A small conveyor is set forward or back on two rails. Inside each rail slides the block that you are to design. Measure from the middle of the bracket above it and from the rail's top face.

- Rail: stainless channel, open below, 35 mm wide and 51 mm high, 2 mm wall, 2 mm inside bend radius.
- Slot in the rail's top: 14.8 mm wide, round-ended, from 60.1 mm in front to 45.1 mm behind. It must end the travel at 30 mm forward and 15 mm back.
- Bracket: 3 mm thick, lies on the rail, with countersunk M4 screws 18 mm in front and behind, 0.2 mm outward of its middle, since the knob draws the block against the rail's outer wall.
- Side slots: 10 mm wide, 14 mm down, from 75.6 mm in front to 58.4 mm behind. Through them, 39.6 mm in front, an M8 clamp knob enters the block 11 mm from the outer side, an M8 guide screw 10 mm from the inner.

Inside the rail there is room for 70 mm to the front and 190 mm to the rear. At 15° of tilt the laden conveyor pulls with about 25 N along both rails together. Make 1600 a year.

Bracket and block must hold the rail between them, yet slide when the knob is loose. A tongue on the block therefore fills the rail's slot and stands 2.2 mm high against a 2 mm wall. The bracket is screwed down on the tongue, and 0.2 mm of play remains for the rail.

The tongue is 60 mm long and 14 mm wide, with round ends. In the 105.2 mm slot it stops the conveyor at both ends of its travel, so no separate stops are needed.

The body is 30.6 mm wide in a 31 mm channel, and 90 mm long, which limits its skew to 0.4/90, or 0.25°. Its upper edges are bevelled 2 mm, since square ones would ride on the rail's bend radius.

One M8 thread goes right across. Knob and guide screw use 21 of its 30.6 mm and don't meet. The M4 holes are 13 mm deep for screws that reach 9 mm in.

It is milled from 6061 bar: at 1600 a year a die would have little to save on so plain a block.

CAD program (FreeCAD, mm):

```python
"""Rail block. The origin lies midway between the bracket's two screws, 0.2 mm outward of the bracket's middle, on the rail's top face; the front is toward -y."""

import FreeCAD as App
import Part
from FreeCAD import Vector

SIDES = (-1, 1)  # front, rear
RAIL_W = 35
RAIL_T = 2
RAIL_KNOB_Y = -170
RAIL_KNOB_DROP = 14
TONGUE_L, TONGUE_W, TONGUE_SCREW_Y, RAIL_PLAY, BLOCK_BEVEL = 60, 14, 18, 0.2, 2
RAIL_BLOCK_W = RAIL_W - 2 * (RAIL_T + RAIL_PLAY)
RAIL_BLOCK_TOP = -RAIL_T - RAIL_PLAY
BRACKET_PLAY = 0.4
RAIL_BLOCK_H = 25
CONV_Y = -130
BRACKET_Y = CONV_Y - BRACKET_PLAY  # the bracket's middle; like RAIL_KNOB_Y, it counts from the middle of the machine


def slot(length, width, z):
    """A face with round ends, long in y."""
    r = width / 2
    y = length / 2 - r
    edges = [
        Part.LineSegment(Vector(r, -y, z), Vector(r, y, z)).toShape(),
        Part.Arc(Vector(r, y, z), Vector(0, y + r, z), Vector(-r, y, z)).toShape(),
        Part.LineSegment(Vector(-r, y, z), Vector(-r, -y, z)).toShape(),
        Part.Arc(Vector(-r, -y, z), Vector(0, -y - r, z), Vector(r, -y, z)).toShape(),
    ]
    return Part.Face(Part.Wire(edges))


half, top = RAIL_BLOCK_W / 2, RAIL_BLOCK_TOP

# Block, with its top edges bevelled
points = [
    (-half, -RAIL_BLOCK_H),
    (half, -RAIL_BLOCK_H),
    (half, top - BLOCK_BEVEL),
    (half - BLOCK_BEVEL, top),
    (-half + BLOCK_BEVEL, top),
    (-half, top - BLOCK_BEVEL),
]
profile = Part.makePolygon([Vector(x, 38, z) for x, z in points + points[:1]])
block = Part.Face(profile).extrude(Vector(0, -90, 0))

# Tongue
tongue = slot(TONGUE_L, TONGUE_W, top).extrude(Vector(0, 0, -top))
part = block.fuse(tongue).removeSplitter()

# Tongue screws and knob
holes = [Part.makeCylinder(4 / 2, 13, Vector(0, s * TONGUE_SCREW_Y, -13)) for s in SIDES]
holes.append(
    Part.makeCylinder(
        8 / 2,
        2 * half,
        Vector(-half, RAIL_KNOB_Y - BRACKET_Y, -RAIL_KNOB_DROP),
        Vector(1, 0, 0),
    )
)
for hole in holes:
    part = part.cut(hole)

result = part
Part.show(result)
```
